People sometimes step on the plastic hood of a robot's base, so two supports under it, 50 a year in all, must carry a foot's 1,000 N down to the iron deck below and stand a sideways push of 100 N at the top. Each stands over an M8 thread, 16 mm deep, in a flat deck, and carries a 20 mm thick plastic rib whose underside is 180 mm above that deck. An M5 screw comes down through hood and rib and reaches 10 mm below the rib's underside; the place is dry, and fitters reach the support only from above and the side.

A plain round post does this: 16 mm bar, 180 mm long, turned with an M8 stud 12 mm long at its foot and an M5 thread 12 mm deep at its top. The 16 mm diameter stays within the rib's 20 mm.

The foot's weight gives only 1,000 / 201 = 5 MPa, and the post would buckle at about 17 kN. The sideways push matters more. It makes 100 x 180 = 18 N m at the deck, which pulls on the stud with about 18 / 0.008 = 2.3 kN once the post tips on its shoulder's edge. To keep the shoulder closed all round takes more. It bears on a ring 15 mm across outside and 8 mm inside, whose section modulus over its area is 305 / 126 = 2.4 mm, so the stud needs a preload of 18 / 0.0024 = 7.5 kN. Tightening with 14 N m gives about 14 / (0.2 x 0.008) = 8.8 kN. That puts 8,800 / 30 = 290 MPa on the 6.2 mm undercut, or about 400 MPa with the twist. Aluminium 7075-T6, which yields at about 500 MPa, allows this and needs no coating in a dry place.

A 2.5 mm undercut behind the thread lets the shoulder seat fully. A 6 mm cross hole, 26 mm below the top, takes a bar for tightening from the side. A 4 mm hole would be too small: even when pushed evenly at both ends, a 4 mm bar sees 7,000 / 6.3 = 1,100 MPa at 14 N m, and common steel bends. A 6 mm bar sees 7,000 / 21 = 330 MPa, which cold-drawn steel bears.

The part in CadQuery (millimetres):

```python
"""Link post."""

import cadquery as cq

RIB_SEAT = 344
PITCH = {3: 0.5, 4: 0.7, 5: 0.8, 6: 1, 8: 1.25, 10: 1.5, 12: 1.75, 16: 2, 20: 2.5}
LEAD = 0.5  # lead-in chamfers
SEAT_Z = (-10, 185)  # heights, as is RIB_SEAT; the deck's top lies DECK[1] above the first
DECK = (150, 174)
POST_D = 16
POST_STUD = 12


def post_turning(length):
    r, stud, neck = POST_D / 2, 8 / 2, 6.2 / 2
    return (
        cq.Workplane("XZ")
        .polyline([
            (0, -POST_STUD),
            (stud - LEAD, -POST_STUD),
            (stud, -POST_STUD + LEAD),
            (stud, -2.5 - LEAD),
            (stud - LEAD, -2.5),
            (neck, -2.5),
            (neck, 0),
            (r - LEAD, 0),
            (r, LEAD),
            (r, length - LEAD),
            (r - LEAD, length),
            (0, length),
        ])
        .close()
        .revolve(360, (0, 0, 0), (0, 1, 0))
    )


def tapped(m, depth):
    """What a blind tapped hole takes away, with its mouth at z = 0."""
    d = round(m - PITCH[m] + 0.01, 1)
    deep = depth + 2 * PITCH[m]
    return (
        cq.Workplane("XZ")
        .polyline([
            (0, 1),
            (0, -deep - 0.3 * d),
            (d / 2, -deep),
            (d / 2, -depth),
            (m / 2, -depth),
            (m / 2, 1),
        ])
        .close()
        .revolve(360, (0, 0, 0), (0, 1, 0))
    )


def post(length):
    """Carries a cover; z = 0 is the shoulder, which stands on the deck."""
    screw = tapped(5, 12).translate((0, 0, length))
    tommy_hole = (
        cq.Workplane("YZ", origin=(0, 0, length - 26))
        .circle(6 / 2)
        .extrude(POST_D, both=True)
    )
    return post_turning(length).cut(screw).cut(tommy_hole)


LINK_POST = RIB_SEAT - SEAT_Z[0] - DECK[1]

result = post(LINK_POST)
```
